One hundred of these sheets make the 50 mm stator stack of a ten-pole, 750 W servo motor; 6 million are needed a year. Angles run from a slot's centre line, which points straight up.
- Twelve teeth, each with a coil of 32 turns of 0.94 mm wire over 0.25 mm of insulation. The winding needle is 2.3 mm wide and enters from the bore.
- Each tooth carries about 0.38 mWb, alternating at up to 417 Hz.
- The rotor is 41 mm across.
- The stack is held in an aluminium housing of 76 mm bore, at 20 to 100 °C, against 7.16 N m.
- A 3 mm dowel in the housing, its tip at 37 mm radius and 75 degrees to the left, sets the angle.

At 417 Hz plain sheet would run hot, so the material is M400-50A electrical steel, 0.5 mm thick. It is stamped in steps: the bore first, as a pilot, then the slots, then the rim.

The teeth are 5.6 mm wide with parallel flanks: 0.38 mWb over 5.6 x 50 mm is 1.36 T, short of saturation. About 3.6 mm of ring remains behind the slots. The tooth tips narrow each slot to 2.8 mm, which passes the needle with 0.25 mm a side. The 42 mm bore gives a 0.5 mm running gap.

The outside is 76.1 mm. Aluminium outgrows steel by about 0.07 mm at 100 °C, so 0.03 mm of grip remains. The dowel's notch, 3.1 mm wide, lies behind a tooth and not behind a slot, where the ring is thinnest.

The part in FreeCAD (millimetres):

```python
"""Stator lamination."""

import math
import FreeCAD as App
import Part
from FreeCAD import Vector

SHRINK = 0.1  # the housing goes over the stator at 180 C; 0.03 is left at 100 C, which holds about 80 N m
SHEET, PUNCH_R = 0.5, 0.25
TEETH, STATOR_D, STATOR_BORE = 12, 76, 42
TOOTH_W, TOOTH_ROOT, TOOTH_END = 5.6, 22.1, 34
SLOT_FLOOR, SLOT_OPENING, SLOT_R = 34.3, 2.8, 0.5
DOWEL_D = 3
DOWEL_L = 4
DOWEL_ANGLE = 165  # counted from +x: 75 degrees to the left of the slot that points straight up, along +y
DOWEL_TIP_R = 37
NOTCH_PLAY = 0.1

Z = Vector(0, 0, 1)


def polar(r, angle):
    return r * math.cos(math.radians(angle)), r * math.sin(math.radians(angle))


def turned(point, angle):
    return polar(math.hypot(*point), math.degrees(math.atan2(point[1], point[0])) + angle)


def upright_edges(shape):
    return [e for e in shape.Edges if e.BoundBox.ZLength > SHEET / 2]


def slot_side():
    """One side of the slot that lies along +y: from its opening, under the tooth's tip, along the flank and round to the floor."""
    sin, cos = math.sin(math.pi / TEETH), math.cos(math.pi / TEETH)
    on_tooth = [(-(TOOTH_ROOT * sin - SLOT_OPENING / 2) / cos, TOOTH_ROOT), (-TOOTH_W / 2, TOOTH_ROOT), (-TOOTH_W / 2, TOOTH_END), (-(SLOT_FLOOR - TOOTH_END * cos) / sin, TOOTH_END)]
    return [turned(point, -180 / TEETH) for point in on_tooth]


def slot_cutter():
    side = [(SLOT_OPENING / 2, STATOR_BORE / 2 - 1), *slot_side()]
    points = [Vector(x, y, 0) for x, y in side + [(-x, y) for x, y in side[::-1]]]
    slot = Part.Face(Part.makePolygon(points + points[:1])).extrude(Z * SHEET)
    slot = slot.makeFillet(SLOT_R, [e for e in upright_edges(slot) if abs(e.CenterOfMass.x) > SLOT_OPENING / 2 + 0.01])
    return slot.makeFillet(PUNCH_R, [e for e in upright_edges(slot) if abs(e.CenterOfMass.x) < SLOT_OPENING / 2 + 0.01])


def slotted_ring(bore, outside):
    # the seam of the outside is turned into the dowel's notch, so that the outside stays one face
    disc = Part.makeCylinder(outside / 2, SHEET).rotated(Vector(), Z, DOWEL_ANGLE)
    ring = disc.cut(Part.makeCylinder(bore / 2, SHEET))
    slot = slot_cutter()
    return ring.cut([slot.rotated(Vector(), Z, i * 360 / TEETH) for i in range(TEETH)])


notch_w = DOWEL_D + NOTCH_PLAY
notch = Part.makeBox(DOWEL_L, notch_w, SHEET, Vector(DOWEL_TIP_R - NOTCH_PLAY, -notch_w / 2, 0))
notch = notch.makeFillet(PUNCH_R, upright_edges(notch)).rotated(Vector(), Z, DOWEL_ANGLE)

result = slotted_ring(STATOR_BORE, STATOR_D + SHRINK).cut(notch)
Part.show(result)
```
